Service cover for the right side of a robot's body. Behind it are the electronics, which must stay dry in driving rain. Technicians take it off now and then.

It closes an opening in a flat, upright sheet wall. Positions are y to the rear from the robot's middle and z up from the wall's lower edge, in mm:
- opening corners at (−168, 58), (178, 58), (178, 255) and (−74, 255);
- M3 threads at (−183, 49), (2, 49), (187, 49), (187, 156.5), (187, 264), (54, 264), (−79, 264) and (−131, 156.5), ending 2.5 proud of the wall;
- foam tape 6 wide and 3.5 thick is available for the seal;
- the wall runs from z 0 to 312, and back to y 233.

Nothing should stick out that could catch a sleeve or a strap. Ten a year.

A flat plate over the opening is enough, since the threads already stand at the height that squeezes the tape from 3.5 to 2.5 mm. The plate only has to stay flat between screws. I laser-cut it from 2 mm 5052 aluminium and powder-coat it.

The outline follows the opening at 18 mm all round, 393 mm long at the foot and 233 mm high, with the same slanted front edge. The screws lie 9 mm in from the edge. That leaves the outer 6 mm free for an unbroken run of tape. But it puts the eight 3.4 mm screw holes inside the tape, where driving rain would creep past bare heads to the electronics. So each countersink gets a ring of non-setting sealant under the screw's head. Technicians wipe off the old sealant and renew it every time the cover goes back on; without it the screws leak.

Nothing may catch, so the M3 screws are countersunk. The head is 1.86 mm deep, and that sets the thickness: in 1.5 mm sheet it would come through. The countersinks are cut in a jig after the laser. Corner radii of 4 mm take the sharpness off.

The part in build123d (millimetres):

```python
"""Right door."""

from build123d import *

CLEAR = {3: 3.4, 4: 4.5, 5: 5.5, 6: 6.6}  # ISO 273 medium
DOOR = [(-197, 40), (196, 40), (196, 273), (-85, 273)]
DOOR_T = 2
DOOR_SCREW_INSET = 9
LEFT = (1, 0, 0)


def facing(point, way):
    """A place whose z axis points along way."""
    return Location(Plane(point, z_dir=way))


def outline(points, corner=0, plane=Plane.XY):
    with BuildSketch(plane) as sketch:
        Polygon(*points, align=None)
        if corner:
            fillet(sketch.vertices(), corner)
    return sketch.sketch


def inset(points, by):
    """The corners of a convex outline, moved in."""
    smaller = offset(outline(points), -by, kind=Kind.INTERSECTION, mode=Mode.PRIVATE).vertices()
    return [tuple(smaller.sort_by_distance((*p, 0))[0])[:2] for p in points]


HEADS = {"ISO4762": {3: (5.5, 3), 4: (7, 4), 5: (8.5, 5), 6: (10, 6)}, "ISO7380": {3: (5.7, 1.65), 4: (7.6, 2.2), 5: (9.5, 2.75), 6: (10.5, 3.3)},
         "ISO10642": {3: (6.72, 1.86), 6: (13.44, 3.72)}, "TAPPING": {2.9: (5.5, 2.4)}}
DOOR_CORNERS = inset(DOOR, DOOR_SCREW_INSET)
DOOR_BOLTS = DOOR_CORNERS + [((a[0] + b[0]) / 2, (a[1] + b[1]) / 2) for a, b in zip(DOOR_CORNERS, DOOR_CORNERS[1:] + DOOR_CORNERS[:1])]


def make_left_door(drilled=True):
    with BuildPart() as door:
        extrude(outline(DOOR, 4, Plane.YZ), DOOR_T)
        if drilled:
            # The holes lie inside the tape, so each screw's head is bedded in non-setting sealant
            with Locations(*[facing((DOOR_T, *p), LEFT) for p in DOOR_BOLTS]):
                CounterSinkHole(CLEAR[3] / 2, HEADS["ISO10642"][3][0] / 2, counter_sink_angle=90)
    return door.part


drilled = True

with BuildPart() as door:
    add(mirror(make_left_door(drilled), Plane.YZ, mode=Mode.PRIVATE))

result = door.part
```
